Barrel of a small air cylinder: a 20 mm piston drives an 8 mm rod out of its front. Places count from the front face.

- Outside 40 × 26 × 61 mm; mass under 120 g.
- M5 cap screws pass through the wide faces (heads sunk, either side) and the narrow faces, 9 mm back, 16 mm apart.
- M5 threads in both ends, 30 mm apart, 8 mm deep.
- M5 ports in one narrow face at 19 and 48.5 mm, 4.5 mm either side of centre.
- Rod seal 8 × 11.5 × 3; bush 8 × 10 × 6, ending at 17 mm.
- Piston space from 18.6 mm, finished 20 H9. The retracted piston closes the bore up to 48.5 mm.
- Rear cover: 30° cone, 20.9 × 1 mm flange, held by a 21 × 1 DIN 472 ring, front at 58 mm.
- 4 mm round switches along both wide faces.
- 10.5 bar proof; 718 N on the ring.
- 4,000 a year.

The section is constant along the length, so I start from a solid 6063-T6 extrusion that already has its four switch grooves. It is sawn and then machined. The grooves are 4.3 mm across with a 3.7 mm mouth, which keeps a 4 mm switch in.

The screw holes come within 5.25 mm of the axis, so a 20 mm bore cannot run through the front. It is blind, cut from the rear. The rod seal's 11.5 mm groove is closed on both sides, because that diameter carried back to the bore would also break into the holes.

Each port has a 1.5 mm drilling set 1 mm behind its centre. The front one then clears the wall and the rear one clears the retracted piston. The end holes are drilled 10.4 mm deep, which leaves 0.7 mm to the rear port's thread.

The bore is honed to 20.05 mm. Hard anodising of 25 µm closes it to 20.025 mm and gives the seal a hard surface. The ring groove keeps a 2 mm lip: 718 N over 138 mm² is 5 MPa in shear.

The part in build123d (millimetres):

```python
"""Body. Origin in the middle of the front face, the bore along +x."""

import math
from build123d import *

BORE = 20
STROKE = 15  # +1 / 0
WIDTH, HEIGHT = 40, 26
DEAD_LENGTH = 46
LENGTH = DEAD_LENGTH + STROKE
CORNER_R = 0.4
SLOT_PITCH = 23  # four grooves for 4 mm round auto switches
SLOT_D, SLOT_DEPTH, SLOT_MOUTH, SLOT_LIP_R = 4.3, 4.4, 3.7, 0.3
MOUNT_X, MOUNT_PITCH, MOUNT_D = 9, 16, 5.5
CBORE_D, CBORE_DEPTH, CBORE_CHAMFER = 9.3, 8, 0.8  # from both wide faces
MOUNT_CHAMFER = 0.5  # on the narrow faces and on the counterbores' floors
M5, M5_PITCH, M5_DRILL, M5_MOUTH = 5, 0.8, 4.2, 5.6
TAP_LEAD = 1.5 * M5_PITCH  # part-cut thread that a form E bottoming tap leaves below the full thread
END_PITCH, END_THREAD, END_DRILLED = 30, 8, 10.4  # M5 x 0.8 holes in both ends
DRILL_POINT = 140
FRONT_PORT_IN, REAR_PORT_IN, PORT_STAGGER = 19, 12.5, 4.5
PORT_THREAD, PORT_DRILLED = 5.5, 8  # full thread; an M5 fitting to ISO 16030 needs 4.5
AIR_D, AIR_DEPTH = 1.5, 4  # straight drillings from the ports' floors into the bore
AIR_OFFSET = 1  # behind the ports' centres, clear of the front wall and of the retracted piston
COAT_ROOM = 0.05
BORE_D = BORE + COAT_ROOM  # as honed; the coat brings it to the middle of 20 H9
FRONT_WALL = 18.6
ROD_HOLE, ROD_HOLE_CHAMFER = 8.3, 0.3
GLAND_X, GLAND_W, GLAND_D = 2, 3.5, 11.5  # groove of the rod seal
BUSH_X = 11
BUSH_D = 10
BUSH_MOUTH = 0.3  # the seat's chamfer; the piston's hub dips into the free end of the seat as the bumper gives
SEAT_D, SEAT_CHAMFER = 21, 0.4
LEAD_ANGLE = 30  # cone from the seat to the bore: it eases the seals in, and stops the cover
RING_GROOVE_D, RING_GROOVE_W, RING_LIP = 22 + COAT_ROOM, 1.1, 2  # groove to DIN 472, size 21
RING_T = 1
RING_X = LENGTH - RING_LIP - RING_T
COVER_PLAY = 0.1  # on its diameters; about twice that between cone and snap ring
FLANGE_T = 1
SEAT_X = RING_X - FLANGE_T - COVER_PLAY
CORNER = (Align.MIN, Align.MIN)


def tan(degrees):
    return math.tan(math.radians(degrees))


def body_section():
    """The extrusion's outline, width along the sketch's x."""
    slot_centre = HEIGHT / 2 - SLOT_DEPTH + SLOT_D / 2
    with BuildSketch() as section:
        RectangleRounded(WIDTH, HEIGHT, CORNER_R)
        with GridLocations(SLOT_PITCH, 2 * slot_centre, 2, 2):
            Circle(SLOT_D / 2, mode=Mode.SUBTRACT)
        with GridLocations(SLOT_PITCH, HEIGHT, 2, 2):
            Rectangle(SLOT_MOUTH, HEIGHT - 2 * slot_centre, mode=Mode.SUBTRACT)
        lips = [v for v in section.vertices() if math.isclose(abs(v.Y), HEIGHT / 2) and abs(abs(v.X) - SLOT_PITCH / 2) < SLOT_D]
        fillet(lips, SLOT_LIP_R)
    return section.sketch


def tapped_m5(thread, drilled, point):
    """The room of an M5 blind hole with its countersink, from z = 0 downward. The tap's lead lies below the full thread."""
    sink, tapped = (M5_MOUTH - M5) / 2, thread + TAP_LEAD
    tip = M5_DRILL / 2 / tan(point / 2) if point < 180 else 0
    with BuildPart(mode=Mode.PRIVATE) as hole:
        with BuildSketch(Plane.XZ):
            Polygon((0, 0), (0, -drilled - tip), (M5_DRILL / 2, -drilled), (M5_DRILL / 2, -tapped), (M5 / 2, -tapped),
                    (M5 / 2, -sink), (M5_MOUTH / 2, 0), align=None)
        revolve(axis=Axis.Z)
    return hole.part


PORTS = [(FRONT_PORT_IN, -PORT_STAGGER), (LENGTH - REAR_PORT_IN, PORT_STAGGER)]

wide_faces = [Plane((MOUNT_X, 0, side * HEIGHT / 2), (0, 1, 0), (0, 0, side)) for side in (1, -1)]
narrow_faces = [Plane((MOUNT_X, side * WIDTH / 2, 0), (0, 0, 1), (0, side, 0)) for side in (1, -1)]
end_faces = [Plane((x, 0, 0), (0, 1, 0), (side, 0, 0)) for x, side in ((0, -1), (LENGTH, 1))]
end_hole = tapped_m5(END_THREAD, END_DRILLED, DRILL_POINT)
port_hole = tapped_m5(PORT_THREAD, PORT_DRILLED, 180)
section = body_section()
with BuildPart() as body:
    extrude(Plane.YZ * section, LENGTH)

    # Rod hole, bush seat, bore and cover seat, with the grooves of rod seal and snap ring
    with BuildSketch(Plane.XY):
        Polygon((0, 0), (LENGTH, 0), (LENGTH, SEAT_D / 2 + SEAT_CHAMFER), (LENGTH - SEAT_CHAMFER, SEAT_D / 2),
                (SEAT_X, SEAT_D / 2), (SEAT_X - (SEAT_D - BORE_D) / 2 / tan(LEAD_ANGLE), BORE_D / 2), (FRONT_WALL, BORE_D / 2),
                (FRONT_WALL, BUSH_D / 2 + BUSH_MOUTH), (FRONT_WALL - BUSH_MOUTH, BUSH_D / 2), (BUSH_X, BUSH_D / 2),
                (BUSH_X, ROD_HOLE / 2), (ROD_HOLE_CHAMFER, ROD_HOLE / 2), (0, ROD_HOLE / 2 + ROD_HOLE_CHAMFER), align=None)
        with Locations((GLAND_X, 0)):
            Rectangle(GLAND_W, GLAND_D / 2, align=CORNER)
        with Locations((LENGTH - RING_LIP - RING_GROOVE_W, 0)):
            Rectangle(RING_GROOVE_W, RING_GROOVE_D / 2, align=CORNER)
    revolve(axis=Axis.X, mode=Mode.SUBTRACT)

    # Mounting through the wide faces, counterbored from both sides
    with Locations(*wide_faces), GridLocations(MOUNT_PITCH, 0, 2, 1):
        CounterSinkHole(CBORE_D / 2, CBORE_D / 2 + CBORE_CHAMFER, CBORE_DEPTH, 90)
    with Locations(*[face.offset(-CBORE_DEPTH) for face in wide_faces]), GridLocations(MOUNT_PITCH, 0, 2, 1):
        CounterSinkHole(MOUNT_D / 2, MOUNT_D / 2 + MOUNT_CHAMFER, HEIGHT / 2 - CBORE_DEPTH, 90)

    # Mounting through the narrow faces
    with Locations(*narrow_faces), GridLocations(MOUNT_PITCH, 0, 2, 1):
        CounterSinkHole(MOUNT_D / 2, MOUNT_D / 2 + MOUNT_CHAMFER, WIDTH / 2, 90)

    # Mounting by either end
    with Locations(*end_faces), GridLocations(END_PITCH, 0, 2, 1):
        add(end_hole, mode=Mode.SUBTRACT)

    # Air ports and their drillings
    for x, z in PORTS:
        with Locations(Plane((x, WIDTH / 2, z), z_dir=(0, 1, 0))):
            add(port_hole, mode=Mode.SUBTRACT)
        with BuildSketch(Plane((x + AIR_OFFSET, WIDTH / 2 - PORT_DRILLED, z), z_dir=(0, -1, 0))):
            Circle(AIR_D / 2)
        extrude(amount=AIR_DEPTH, mode=Mode.SUBTRACT)

result = body.part
```
